- Keeps a slide-in cleaning head from working out of its carrier. A cleaner turns it by finger; it must swing clear to let the head pass.
- Datum: the pivot, on the carrier's end face.
- Pivot: a shoulder screw, 5 mm diameter. A spacer's end stands 4.8 mm off the carrier; 3.2 mm of shoulder is left for the catch and a 0.5 mm spring washer.
- The head's end cover stands 4 mm off the carrier's end face. Its rear edge is 1 mm behind the pivot. Its top corner there is 8 mm below the pivot, and from it the roof climbs forward at 32 degrees.
- Load: a drive spring pushes the head out with 11 N; with a 2 g knock on its 2 kg, about 50 N.
- Room: a closed door 14 mm off the carrier's end.
- Water and detergent. 1,500 a year.

A plain lever does the job: it hangs down when shut, and the spring washer keeps it where it is turned. It reaches 26 mm below the pivot and covers a patch of the head's cover 6.5 mm wide and 18 mm high, with 0.8 mm of air between them.

To open, it turns 125 degrees and lies just above the sloping roof. The roof passes 6.2 mm from the pivot, so the lever is only 11 mm wide and its corners are rounded to 5 mm.

The 50 N, taken 17 mm below the pivot, give 0.85 N m. At the 5.3 mm hole 5.7 mm of width is left, and in 2.5 mm sheet that bends to about 143 MPa, below the yield of 304 stainless. The same steel stands the detergent without a coating. Laser cutting gives the whole shape, and tumbling takes the edges off for fingers.

The model, in build123d:

```python
"""Turn catch, as it hangs when shut: x is forward, y up and z away from the carrier.

The origin is on the pivot's axis at the catch's inner face, 4.8 mm off the carrier's end face.
"""

import math
from build123d import *

CATCH_T = 2.5
Z = Vector(0, 0, 1)
CUT = Mode.SUBTRACT


def winding(corners):
    return math.copysign(1, sum(a[0] * b[1] - b[0] * a[1] for a, b in zip(corners, [*corners[1:], corners[0]])))


def outline(corners):
    """A sketch from corners (u, v) or (u, v, radius)."""
    corners = list(corners)[:: int(winding(corners))]
    points, runs = [Vector(c[0], c[1]) for c in corners], []
    for k, corner in enumerate(corners):
        here, radius = points[k], corner[2] if len(corner) > 2 else 0
        back, on = (points[k - 1] - here).normalized(), (points[(k + 1) % len(points)] - here).normalized()
        half = math.acos(max(-1, min(1, back.dot(on)))) / 2
        leg = radius / math.tan(half)
        runs.append([here + back * leg, here + (back + on).normalized() * (radius / math.sin(half) - radius), here + on * leg] if radius else [here])
    edges = []
    for run, following in zip(runs, [*runs[1:], runs[0]]):
        if len(run) == 3:
            edges.append(Edge.make_three_point_arc(*run))
        if (run[-1] - following[0]).length > 1e-6:
            edges.append(Edge.make_line(run[-1], following[0]))
    return Face(Wire(edges))


def rect(u0, u1, v0, v1, radius=0):
    return [(u0, v0, radius), (u1, v0, radius), (u1, v1, radius), (u0, v1, radius)]


def circle(u, v, d):
    return Face(Wire.make_circle(d / 2, Plane((u, v, 0))))


def prism(axis, sketch, start, end, draft=0):
    """The sketch (x, y along z; x, z along y; y, z along x) from start to end, narrowing by the draft."""
    face = sketch if isinstance(sketch, Face) else outline(sketch)
    plane, way = {"z": (Plane.XY, 1), "y": (Plane.XZ, -1), "x": (Plane.YZ, 1)}[axis]
    length = way * (end - start)
    solid = Solid.extrude_taper(face, Z * abs(length), draft) if draft else Solid.extrude(face, Z * abs(length))
    return (solid if length > 0 else solid.mirror(Plane.XY)).moved(plane.offset(way * start).location)


def pad(axis, sketch, start, end, draft=0, mode=Mode.ADD):
    add(prism(axis, sketch, start, end, draft), mode=mode)


def holes(axis, spots, d, start, end, draft=0):
    add([prism(axis, circle(*spot, d), start, end, draft) for spot in spots], mode=CUT)


with BuildPart() as part:
    pad("z", rect(-5.5, 5.5, -26, 5.5, 5), 0, CATCH_T)
    holes("z", [(0, 0)], 5.3, 0, CATCH_T)

result = part.part
```
